At the top of a hollow column, one piece must hold two guide rods, a hand-turned lead screw and a spring balancer. Datum: column axis, underside of the cap.
- Column: octagon with corners at (±36, ±55) and (±67, ±26), with M8 threads at (±35, −46), (±56, −24) and (±35, 46). The cap should end flush with it.
- Rods: 16 mm at (±36, 0), standing up 6 mm.
- Lead screw on the axis, in a 30 x 9 mm ball bearing; thrust 100 N either way. A retainer closes it from below with M4 screws at (±21, 0).
- The handwheel's 15 mm nose must reach the bearing's inner ring from above.
- Balancer: 47 N downwards, on M4 screws at (±24, 34).
- Stop post below: M5 stud, 7 long, at (22, −27).

Rods and screw must stay parallel over the whole column, so their three seats are bored in one set-up, from below. Milled 6061-T6 plate suits that, and anodising protects it with the seats masked.

The thickness is 12 mm: 9 for the bearing and 3 for a shoulder above it. The shoulder's bore is 25 mm. It touches only the bearing's outer ring and lets the handwheel's nose through. Upward thrust goes into this shoulder, and downward thrust through the retainer into two M4 threads, at 50 N each.

The rod seats are 6.6 mm deep, 0.6 more than the rods need, so the cap closes on the column and not on the rods' ends. All M4 and M5 threads are blind, which keeps the top clean. The outline repeats the column's octagon.

The model, in build123d:

```python
"""Column cap. The bearing goes in from below, against a shoulder that takes the screw's upward thrust."""

from build123d import *

UP = (0, 0, 1)
pitches = {2: 0.4, 3: 0.5, 4: 0.7, 5: 0.8, 6: 1, 8: 1.25}
clear = {2: 2.4, 3: 3.4, 4: 4.5, 5: 5.5, 6: 6.6, 8: 9}
lead_in = 0.5
end_play = 0.6
port_m = 8
column_corners = [(36, -55), (67, -26), (67, 26), (36, 55)]
column_ports = [(s * x, y) for s in (1, -1) for x, y in ((35, -46), (56, -24), (35, 46))]
cap_t = 12
rod_d, rod_x, rod_seat = 16, 36, 6
bearing_d, bearing_w, bearing_shoulder = 30, 9, 25  # 6200
retainer_screws = [(-21, 0), (21, 0)]
cap_thread_l = 8
balancer_y = 34
balancer_ear = 24
bar_x = 22
stop_at = (bar_x, -27)
stop_stud = 7


def level(spots, z):
    return [(x, y, z) for x, y in spots]


def mirrored(line):
    """A closed outline from its right half."""
    return [*line, *((-x, *rest) for x, *rest in reversed(line))]


def holes(spots, way, d, depth, lead=0.0):
    for spot in spots:
        mouth = Plane(spot, z_dir=way)
        add(Solid.make_cylinder(d / 2, depth, mouth), mode=Mode.SUBTRACT)
        if lead:
            add(Solid.make_cone(d / 2 + lead, d / 2, lead, mouth), mode=Mode.SUBTRACT)


def pilot_depth(m, depth):
    return depth + 2 * pitches[m]


def tapped(spots, way, m, depth):
    """A blind thread, with the tap drill's hole under it."""
    holes(spots, way, m, depth)
    holes(spots, way, m - pitches[m], pilot_depth(m, depth))


def flat(corners, plane=Plane.XY):
    """A face from corners (x, y) or (x, y, radius)."""
    with BuildSketch() as sketch:
        Polygon(*[c[:2] for c in corners], align=None)
        for x, y, r in (c for c in corners if len(c) > 2):
            fillet(sketch.vertices().sort_by_distance((x, y, 0))[0], r)
    face = sketch.face()
    return plane * (face if face.normal_at().Z > 0 else -face)


def column_outline():
    return flat([(x, y, 2) for x, y in mirrored(column_corners)])


rod_spots = [(-rod_x, 0), (rod_x, 0)]
balancer_screws = [(s * balancer_ear, balancer_y) for s in (-1, 1)]

with BuildPart() as cap:
    extrude(column_outline(), cap_t)
    holes(level(column_ports, 0), UP, clear[port_m], cap_t)
    holes(level(rod_spots, 0), UP, rod_d, rod_seat + end_play, lead_in)
    holes([(0, 0, 0)], UP, bearing_d, bearing_w, lead_in)
    holes([(0, 0, 0)], UP, bearing_shoulder, cap_t)
    tapped(level(retainer_screws + balancer_screws, 0), UP, 4, cap_thread_l)
    tapped([(*stop_at, 0)], UP, 5, stop_stud + 1.5)

result = cap.part
```
